This cover closes the battery bay of a warehouse truck. Staff take it off by hand, without tools, to pull the battery plug.

Datum: x forward from the bay's rear edge, y from the centre line, z up from two ledges that run along the sides.

- Opening: 240 mm in x, 876 mm in y. The ledges are 20 mm wide, just inside the side walls.
- The side walls reach z = 71 at the rear and fall to z = 36 at the front. The front wall reaches z = 30.
- A bulkhead at x = 10 to 35 rises to z = 50 between y = ±380.
- The plug's handle reaches z = 22 at x = 146 to 226, y = 150 to 165. Two lifting eyes reach z = 10.
- A steel plate, 120 mm wide with its top at z = 35, crosses the rear edge on the centre line and ends at x = 10.
- The hood behind is 92 mm high at the centre; the cover should carry on its line.
- Indoors, light knocks. 150 a year.

At 150 a year a large shallow cover does not pay for an injection mould. I thermoform it from ABS over a one-sided tool and rout the edge, the notch and the hand slots. The wall is 3 mm.

The process wants draft and soft corners: the sides lean 3°, the plan corners have 28 mm radii, and the top edge is rounded 16 mm at the rear and the sides. Along the front the recess cuts this rounding away. The sheet would thin at sharp edges there, round the recess and in the trays, so the trays' rims and the feet of all the sloping walls have 6 mm radii on the tool. The model leaves the recess's own rim and the front edge sharp; I order the tool with the same 6 mm there. The rim is about 238 x 874 mm, a millimetre clear all round, and simply rests on the ledges. No fastener means no tool.

The top starts at the hood's height and falls towards the front in a gentle arch. A sloping recess and two trays are sunk into it. The trays leave a gap between them where the plug's handle stands up, so the handle keeps about 9 mm of air. At the rear edge a notch 128 mm wide and 39 mm high passes over the steel plate with 4 mm on each side and above.

Without its hand slots, the cover would give the fingers no hold. Its front edge is level with the front wall, its sides stand at most 23 mm above theirs, 15 mm of it rounding, and the trays' walls face upward. So a round-ended hand slot, 100 x 30 mm, is routed through the top at each end: x = 40 to 140, and 380 to 410 mm from the centre line.

The model, in FreeCAD:

```python
"""Battery lid. In this program the bay's rear edge is at x = 450, and the top of the ledges at z = 850."""

import math
import FreeCAD as App
import Part
from FreeCAD import Vector

Y, Z = Vector(0, 1, 0), Vector(0, 0, 1)
SIDES = (-1, 1)  # right, left
LID_X, LID_Y, LID_Z, LID_WALL = (451, 689), 437, 850, 3
LID_ARCH = [(440, 944), (570, 931), (700, 893)]
LID_NOTCH = (64, 889)  # half width and top, over the steel plate
LID_TRAYS = [(-40, 310), (245, 100)]  # y, length
LID_EDGE = 6  # radius of the recess's and trays' edges on the tool, which forms the inside
LID_HAND_AT, LID_HAND_SLOT = (540, 395), (100, 30)  # a hand slot at each end


def box_points(a0, a1, b0, b1, radius):
    return [(a, b, radius) for a, b in ((a0, b0), (a1, b0), (a1, b1), (a0, b1))]


def corners(points):
    """Each corner's point, the directions of the sides before and after it, and its radius."""
    spots = [Vector(x, y, 0) for x, y, r in points]
    result = []
    for k, p in enumerate(spots):
        a = (p - spots[k - 1]).normalize()
        b = (spots[(k + 1) % len(spots)] - p).normalize()
        result.append((p, a, b, points[k][2]))
    return result


def outline(points, z):
    """A polygon at height z; the third number of a point rounds that corner."""
    arcs = []
    for p, a, b, r in corners(points):
        p = p + Z * z
        half = a.getAngle(b) / 2
        reach = r * math.tan(half)
        middle = p + (b - a).normalize() * (r / math.cos(half) - r)
        arcs.append((p - a * reach, middle, p + b * reach))
    edges = []
    for k, arc in enumerate(arcs):
        edges.append(Part.LineSegment(arcs[k - 1][2], arc[0]).toShape())
        edges.append(Part.Arc(*arc).toShape())
    return Part.Wire(edges)


def slot(x, y, z, length, width, depth):
    """A round-ended slot along x, sunk from z."""
    r = width / 2
    h = length / 2 - r
    wire = Part.Wire([
        Part.LineSegment(Vector(x - h, y - r, z), Vector(x + h, y - r, z)).toShape(),
        Part.Arc(Vector(x + h, y - r, z), Vector(x + h + r, y, z), Vector(x + h, y + r, z)).toShape(),
        Part.LineSegment(Vector(x + h, y + r, z), Vector(x - h, y + r, z)).toShape(),
        Part.Arc(Vector(x - h, y + r, z), Vector(x - h - r, y, z), Vector(x - h, y - r, z)).toShape(),
    ])
    return Part.Face(wire).extrude(Vector(0, 0, -depth))


def grown(points, by):
    """A convex, counterclockwise outline with each side moved outward."""
    result = []
    for p, a, b, r in corners(points):
        q = p - Z.cross(a + b) * (by / (1 + a.dot(b)))
        result.append((q.x, q.y, r + by))
    return result


def pocket(place, points, wall, slope, height, radius):
    """The tool for a pocket with sloping walls; with a wall, for the bulge that it leaves on the inside."""
    start = wall * math.tan(math.radians(90 - slope) / 2)
    end = start + height * math.tan(math.radians(slope))
    tool = Part.makeLoft([outline(grown(points, start), -wall), outline(grown(points, end), height - wall)], True, True)
    floor = min(tool.Faces, key=lambda f: f.CenterOfMass.z)
    tool = tool.makeFillet(radius + wall, floor.Edges)
    tool.Placement = place
    return tool


def lid_body(wall):
    """The battery lid as a solid; with a wall, the room inside it."""
    (x0, z0), (x1, z1), (x2, z2) = LID_ARCH
    deck = App.Placement(Vector(505, 0, 922), App.Rotation(Y, 13))

    plan = box_points(LID_X[0] - 0.5 + wall, LID_X[1] + 0.5 - wall, -LID_Y - 0.5 + wall, LID_Y + 0.5 - wall, 28 - wall)
    top = grown(plan, -120 * math.tan(math.radians(3)))
    body = Part.makeLoft([outline(plan, LID_Z - 10), outline(top, LID_Z + 110)], True, True)

    rear, middle, front = Vector(x0, -500, z0 - wall), Vector(x1, -500, z1 - wall), Vector(x2, -500, z2 - 1.1 * wall)
    sides = Part.makePolygon([front, Vector(x2, -500, 800), Vector(x0, -500, 800), rear])
    arch = Part.Face(Part.Wire([Part.Arc(rear, middle, front).toShape()] + sides.Edges))
    body = body.common(arch.extrude(Vector(0, 1000, 0)))
    roof = max(body.Faces, key=lambda f: f.CenterOfMass.z)
    body = body.makeFillet(16 - wall, roof.Edges)

    recess = [(0, -215, 20), (85, -340, 60), (230, -400, 20), (230, 400, 20), (85, 340, 60), (0, 215, 20)]
    body = body.cut(pocket(deck, recess, wall, 45, 40, LID_EDGE - LID_WALL))
    tray_floor = deck * App.Placement(Vector(0, 0, -22), App.Rotation())
    for y, length in LID_TRAYS:
        tray = box_points(82, 112, y - length / 2, y + length / 2, 8)
        body = body.cut(pocket(tray_floor, tray, wall, 40, 30, LID_EDGE - LID_WALL))

    # The trays' rims are the only holes in a face. The recess's rim and the front edge are sharp here, and get LID_EDGE on the tool.
    rims = [e for f in body.Faces for w in f.Wires if not w.isSame(f.OuterWire) for e in w.Edges]
    return body.makeFillet(LID_EDGE + LID_WALL - wall, rims)


lid = lid_body(0).cut(lid_body(LID_WALL))
lid = lid.common(Part.makeBox(350, 1000, 150, Vector(400, -500, LID_Z)))

notch = outline(box_points(LID_X[0] - 10, LID_X[0] + 16, -LID_NOTCH[0], LID_NOTCH[0], 6), LID_Z)
lid = lid.cut(Part.Face(notch).extrude(Vector(0, 0, LID_NOTCH[1] - LID_Z)))
for s in SIDES:
    lid = lid.cut(slot(LID_HAND_AT[0], s * LID_HAND_AT[1], 960, *LID_HAND_SLOT, 60))

result = lid
Part.show(result)
```
